A robot's tool axis must reverse without lost motion. Its hollow gear, module 1 with 72 teeth, is therefore made in two halves that are turned against each other at assembly and then clamped. Design the front half; 400 a year.

Along the tool axis from the wrist centre, it has the room from 164 to 174 mm. The rear half fills 154 to 164 and carries a 53.99 mm pilot and six M4 threads on a 62 mm circle, from 20° in 60° steps. A solid ring follows at 174. A 3 mm pin at 50° on the same circle must lock this half to that ring and to the tool flange. The 18-tooth pinion lies 45 mm off the axis. Before setting, the mesh has 0.12 mm of play; 0.03 mm should remain. Peak torque is 18 N m, and in one direction this half carries all of it. It runs in grease.

In one direction the full 18 N m reaches this half: 18 / 0.036 = 500 N at the pitch circle, 532 N along the tooth's normal. Over a 10 mm face the contact pressure is 0.418 × √(532 × 210,000 × 0.406 / 10) = 890 MPa. That calls for case-hardened teeth, so the blank is 16MnCr5, turned from hollow bar, hobbed and hardened.

Bore and faces are ground from the teeth afterwards, which makes the teeth run true on the pilot. The 54 mm bore has 0.01 mm of play there.

Six plain 4.5 mm holes pass the M4 screws and also allow the setting. Taking up 0.09 mm at the teeth moves the holes by 0.08 mm, and they have 0.25 mm to each side. A reamed 3 mm hole takes the pin. The holes leave 1.5 mm to the tooth roots, which limits them to this size.

CAD program (FreeCAD, mm):

```python
"""A6 split gear."""

import math
import FreeCAD as App
import Part
from FreeCAD import Vector

LEAD_IN = 0.3
CLEARANCE = {3: 3.4, 4: 4.5, 5: 5.5, 6: 6.6, 8: 9, 10: 11, 12: 13.5, 20: 22}  # ISO 273
BACKLASH = 0.06  # of the module, off each spur gear's teeth
HOSE_BORE = 50
A6_SPLIT_GEAR = (1, 72, 164, 174)  # module, teeth, start, end
SPLIT_DOWEL = 3
SPLIT_DOWEL_ANGLE = 50
TOOL_CIRCLE = 62
TOOL_COUNT = 6
FLANGE_SCREW_ANGLE = 20
Z_AXIS = Vector(0, 0, 1)


def polar(radius, angle):
    return radius * math.cos(math.radians(angle)), radius * math.sin(math.radians(angle))


def circle_of(diameter, count, first=0):
    return [polar(diameter / 2, first + 360 * k / count) for k in range(count)]


def turned(profile):
    """Revolves a profile of (radius, height) about the z axis."""
    points = [Vector(r, 0, z) for r, z in profile]
    face = Part.Face(Part.makePolygon(points + points[:1]))
    return face.revolve(Vector(0, 0, 0), Z_AXIS, 360)


def drilled(points, d, start, end):
    return [Part.makeCylinder(d / 2, end - start, Vector(x, y, start)) for x, y in points]


def flank(module, teeth, thinned):
    """An involute flank of 20 degrees from root to tip, as (radius, degrees from the tooth's middle)."""
    pitch, pressure = module * teeth / 2, math.radians(20)
    base, root, tip = pitch * math.cos(pressure), pitch - 1.25 * module, pitch + module
    half = (math.pi / 2 - thinned) / teeth + math.tan(pressure) - pressure
    radii = [root + (tip - root) * k / 5 for k in range(6)]
    rolls = [math.acos(min(base / r, 1)) for r in radii]
    return [(r, math.degrees(half - math.tan(a) + a)) for r, a in zip(radii, rolls)]


def spline(points):
    curve = Part.BSplineCurve()
    curve.interpolate(points)
    return curve.toShape()


def tooth_gap(module, teeth, z, thinned=BACKLASH):
    """The gap between two teeth, centred on x."""
    flat = [polar(r, 180 / teeth - a) for r, a in flank(module, teeth, thinned)]
    side = [Vector(x, y, z) for x, y in flat]
    other = [Vector(x, -y, z) for x, y in flat]
    beyond = Vector(module / 2, 0, 0)
    outer = Part.makePolygon([side[-1], side[-1] + beyond, other[-1] + beyond, other[-1]])
    root = Part.LineSegment(other[0], side[0]).toShape()
    return Part.Face(Part.Wire([spline(side), *outer.Edges, spline(other), root]))


module, teeth, start, end = A6_SPLIT_GEAR
A6_PILOT = HOSE_BORE + 4
tip_radius = module * (teeth + 2) / 2
bore_radius = A6_PILOT / 2

blank = turned([
    (tip_radius - LEAD_IN, start),
    (tip_radius, start + LEAD_IN),
    (tip_radius, end - LEAD_IN),
    (tip_radius - LEAD_IN, end),
    (bore_radius + LEAD_IN, end),
    (bore_radius, end - LEAD_IN),
    (bore_radius, start + LEAD_IN),
    (bore_radius + LEAD_IN, start),
])
# the seam of the turned faces lies in a tooth gap
blank = blank.rotated(Vector(0, 0, 0), Z_AXIS, 180 / teeth)

holes = drilled(circle_of(TOOL_CIRCLE, TOOL_COUNT, FLANGE_SCREW_ANGLE), CLEARANCE[4], start, end)
holes += drilled([polar(TOOL_CIRCLE / 2, SPLIT_DOWEL_ANGLE)], SPLIT_DOWEL, start, end)

gap = tooth_gap(module, teeth, start).extrude(Vector(0, 0, end - start))
gaps = [gap.rotated(Vector(0, 0, 0), Z_AXIS, (180 + 360 * k) / teeth) for k in range(teeth)]

result = blank.cut(holes).cut(gaps)
Part.show(result)
```
